Two slotted light switches tell a wafer machine's controller that its carriage is at either end of a 240 mm stroke. Please design the flag that trips them.

Datum: the carriage's top face, midway between two M3 threads that lie 14 mm apart along the travel. The carriage's edge is 13 mm outboard. The switches' slots lie 26 mm outboard, are 5 mm wide, and reach from 7 to 15 mm below the datum. With the carriage home, one beam is 12 mm behind the datum; at full reach the other is 12 mm ahead of it. Each beam must be cut 1 mm before the end of the stroke. The flag touches nothing and carries no load. It runs at 80 mm/s in a cleanroom. Quantity: 60 a year.

One flag can serve both switches if its blade is long enough. The beams lie 12 from the datum at the two ends, and 1 more cuts them early, so the blade reaches 13 each way: 26 long.

I cut it from 1 mm stainless 304 and bend it once. The flat leg lies on the carriage with two 3.4 holes, 14 apart, and runs out over the edge. The blade then drops to 13 below the datum. It enters the slot by 6 and stays 2 off its floor. Its middle lies 26 outboard, with 2 free on each side, which covers the play in the holes and the bend's tolerance.

The sheet is opaque to the beam and needs no coating that could flake. The inside bend radius equals the thickness.

The model, in build123d:

```python
"""Reach flag."""

import math
from build123d import *

UP = (0, 0, 1)
LEFT = (-1, 0, 0)
RIGHT = (1, 0, 0)
AFT = (0, 1, 0)
UNDER = (Align.CENTER, Align.CENTER, Align.MAX)
CUT = Mode.SUBTRACT
CLEAR = {2: 2.4, 3: 3.4, 4: 4.5, 5: 5.5}
WING_L = 26
WING_SCREW_X = 62
WING_SCREW_Y = 7
FORK_X = 88
FLAG_T = 1
FLAG_LEG = FORK_X + FLAG_T / 2 - WING_SCREW_X
FLAG_HEEL = 6
FLAG_DROP = 13


def seat(spot, way=UP):
    """A place whose z points out of the face; its x is level."""
    return Plane(spot, x_dir=AFT if way in (LEFT, RIGHT) else RIGHT, z_dir=way).location


def round_corners(sketch, spots, radius):
    fillet([v for v in sketch.vertices() if any(math.dist((v.X, v.Y), s) < 0.01 for s in spots)], radius)


def outline(corners):
    """A face from corners (x, y) or (x, y, radius)."""
    with BuildSketch(mode=Mode.PRIVATE) as sketch:
        Polygon(*[c[:2] for c in corners], align=None)
        for corner in corners:
            if len(corner) > 2:
                round_corners(sketch, [corner[:2]], corner[2])
    return sketch.sketch


def drill(spots, d, depth, way=UP, lead_in=0):
    with Locations(*[seat(s, way) for s in spots]):
        Cylinder(d / 2, depth, align=UNDER, mode=CUT)
        if lead_in:
            Cone(d / 2, d / 2 + lead_in, lead_in, align=UNDER, mode=CUT)


def angle_section(x, z, leg, drop, t):
    """A sheet's bend at inner radius t: its outer corner at x, z; one leg toward -x, the other down."""
    return outline([(x, z, 2 * t), (x - leg, z), (x - leg, z - t), (x - t, z - t, t), (x - t, z - drop), (x, z - drop)])


with BuildPart() as part:
    extrude(Plane.XZ * angle_section(FLAG_LEG, FLAG_T, FLAG_LEG + FLAG_HEEL, FLAG_DROP + FLAG_T, FLAG_T), WING_L / 2, both=True)
    drill([(0, side * WING_SCREW_Y, FLAG_T) for side in (-1, 1)], CLEAR[3], FLAG_T)

result = part.part
```
